The chain that tilts a robot's wrist is kept tight by a slider that a 17 mm spring drives between two pivoted bronze shoes with 326 N, falling to 163 N as the chain wears. With x from the drive's axis toward the wrist and heights from the guide block's top face, the slider starts with its centre at x 53 mm, where each shoe has a hollow of 13 mm radius; it runs 12.5 mm along a slot 10 mm wide and 13.5 mm deep that ends at x 74, under a guard at 22.3 mm, and the spring's front end sits at x 61, with its axis at 11 mm. While the chain is laid on, a 3 mm pin across the block at x 53, 7 mm below its top, must hold the slider at its start. The chain is greased; 200 are needed a year.

At 326 N on narrow lines of contact, wear decides the material. C45 steel against bronze shoes is a sound greased pair, and the softer shoes take the wear.

The nose is a 13 mm radius, to sit in the shoes' hollows and then spread both alike. The body is 22 mm high, 0.3 mm short of the guard. A tongue 9.96 mm wide, 17 mm long and 13 mm deep fills nearly the whole slot, so uneven shoe forces can't tip the slider. Its front meets the slot's end after 12.5 mm.

The back is cut flat, flush with the tongue, and opens into a 17.5 mm spring bore that ends at x 61 mm with 5 mm of steel in front on its axis, thinning to about 1 mm at the sides of its rim. Beside the bore's mouth the wall is only about 1 mm too, but the thrust goes into the bore's end, which is that thin only at mid-height.

A 3.2 mm hole across the tongue takes the setting pin. The slider is milled, drilled in a jig, tumbled and blackened.

CAD program (FreeCAD, mm):

```python
"""Wrist wedge."""

import math
import FreeCAD as App
import Part
from FreeCAD import Vector

SLIP = 0.04


class Tensioner:
    """A spring drives a guided wedge between two pivoted blades. Both strands bow alike, so that no slack can change sides."""

    def __init__(self, pivot, height, nose, tongue, spring, spring_ends):
        self.pivot = pivot  # from the gear head's axis
        self.height = height
        self.nose = nose  # radius of the wedge
        self.tongue = tongue  # guides the wedge: width, height, play
        self.spring = spring  # outside, wire, coils, free length
        self.spring_ends = spring_ends

        self.wedge_x = pivot[0] + nose
        self.spring_length = spring_ends[1] - spring_ends[0]
        self.spring_bore = spring[0] + 0.5


WEDGE_TAIL = 8.5
TONGUE_CORNER = 2.5
WRIST_TENSIONER = Tensioner(pivot=(40, 13.5), height=22, nose=13,
                            tongue=(10, 13, SLIP), spring=(17, 2.5, 10, 58), spring_ends=(28, 61))
BLOCK = (25.5, 81, 36, 13.5)
SETTING_PIN = (3.2, 7)


def wedge_tongue(t):
    width = t.tongue[0] - t.tongue[2]
    tongue = Part.makeBox(2 * WEDGE_TAIL, width, t.tongue[1],
                          Vector(t.wedge_x - WEDGE_TAIL, -width / 2, -t.tongue[1]))
    corners = [e for e in tongue.Edges if e.BoundBox.ZLength > t.tongue[1] / 2]
    return tongue.makeFillet(TONGUE_CORNER, corners)


def wedge_plan(t):
    x = t.wedge_x - WEDGE_TAIL
    y = math.sqrt(t.nose ** 2 - WEDGE_TAIL ** 2)
    start, end = Vector(x, -y, 0), Vector(x, y, 0)
    arc = Part.Arc(start, Vector(t.wedge_x + t.nose, 0, 0), end)
    return Part.Face(Part.Wire([arc.toShape(), Part.LineSegment(end, start).toShape()]))


def spring_room(t):
    return Part.makeCylinder(t.spring_bore / 2, t.spring_length,
                             Vector(t.spring_ends[0], 0, t.height / 2), Vector(1, 0, 0))


def wedge(t):
    slider = wedge_plan(t).extrude(Vector(0, 0, t.height))
    slider = slider.fuse(wedge_tongue(t)).removeSplitter()
    return slider.cut(spring_room(t))


def setting_hole():
    """Takes the pin that holds the wedge back while the chain is laid on."""
    return Part.makeCylinder(SETTING_PIN[0] / 2, BLOCK[2],
                             Vector(WRIST_TENSIONER.wedge_x, -BLOCK[2] / 2, -SETTING_PIN[1]), Vector(0, 1, 0))


slider = wedge(WRIST_TENSIONER).cut(setting_hole())

result = slider
Part.show(result)
```
